Design the serving tray of a restaurant robot. It is fixed to the robot, and plates are lifted off from the sides or from behind. Measure from the robot's vertical centre line.

- It lies on two flat arms, 12.7 mm wide, at 85 mm left and right. Each has M4 threads at 135 mm ahead, at the centre and 130 mm behind.
- The robot's column stands in front, its face 202 mm ahead of centre.
- The tray stays within a radius of 250 mm.
- It holds 10 kg, and a 330 mm plate has to lie flat.
- Glasses mustn't slide off in curves, and a spilled drink has to stay in.
- A loose mat covers the floor, which must be smooth under it.
- Two per robot, 4,000 a year.

The largest useful shape here is a circle cut straight by the column. I take a radius of 224 mm with the front edge 190 mm ahead of centre, which leaves 12 mm to the column and a floor about 405 mm long.

It is injection moulded in ABS, 3.5 mm thick, from a sprue under its middle where nobody sees the mark. A rim that stands 21.5 mm above the floor holds glasses and spills. Its walls lean 1.5 degrees for release.

The sides overhang the arms by about 133 mm. With 10 kg spread over the tray, bending there is only about 3 MPa, but the floor alone would sag some 3 mm. The rim stiffens that edge.

Six M4 screws go down into the arms. Their holes are countersunk, so the heads lie flush under the mat. A drink that runs under the loose mat would seep past bare heads and drip from the arms, so each head is bedded in a thin ring of food-grade silicone sealant, laid in its countersink as the tray is screwed down. What squeezes out is wiped off, which keeps the floor smooth under the mat, and the rings are laid afresh whenever the tray has been off. The front corners are rounded by 30 mm and the top edge by 1 mm, for hands and cloths.

The model, in CadQuery:

```python
"""Tray."""

import math
import cadquery as cq

TRAY_R = 224
TRAY_FRONT = -190
TRAY_H = 25
TRAY_T = 3.5
TRAY_SCREW_YS = (-135, 0, 130)
UPRIGHT_X = 85
CLEARANCE = {3: 3.4, 4: 4.5, 5: 5.5, 6: 6.6, 8: 9}


def tan(degrees):
    return math.tan(math.radians(degrees))


def tray_plan(inset, z):
    """Round, with a straight front against the column."""
    r, front, corner = TRAY_R - inset, TRAY_FRONT + inset, 30 - inset
    # Centre of the right corner's arc, and where that arc meets the round
    cy = front + corner
    cx = math.sqrt((r - corner) ** 2 - cy**2)
    x, y = cx * r / (r - corner), cy * r / (r - corner)
    return (
        cq.Workplane("XY", origin=(0, 0, z))
        .moveTo(-cx, front)
        .lineTo(cx, front)
        .tangentArcPoint((x, y), relative=False)
        .threePointArc((0, r), (-x, y))
        .tangentArcPoint((-cx, front), relative=False)
        .close()
        .val()
    )


def tray_body(inset, top=TRAY_H):
    narrowing = lambda z: inset + (TRAY_H - z) * tan(1.5)
    body = cq.Solid.makeLoft([tray_plan(narrowing(z), z) for z in (inset, top)], True)
    return cq.Workplane(obj=body).faces("<Z").edges().fillet(4.5 - inset)


TRAY_SCREWS = [(x, y) for x in (UPRIGHT_X, -UPRIGHT_X) for y in TRAY_SCREW_YS]

tray = (
    tray_body(0)
    .cut(tray_body(TRAY_T, TRAY_H + 1))
    .faces(">Z")
    .edges()
    .fillet(1)
)
# The screws' heads are bedded in silicone sealant here, which keeps spills out of the holes
tray = (
    tray.copyWorkplane(cq.Workplane("XY", origin=(0, 0, TRAY_T)))
    .pushPoints(TRAY_SCREWS)
    .cskHole(CLEARANCE[4], 9, 90)
)

result = tray
```
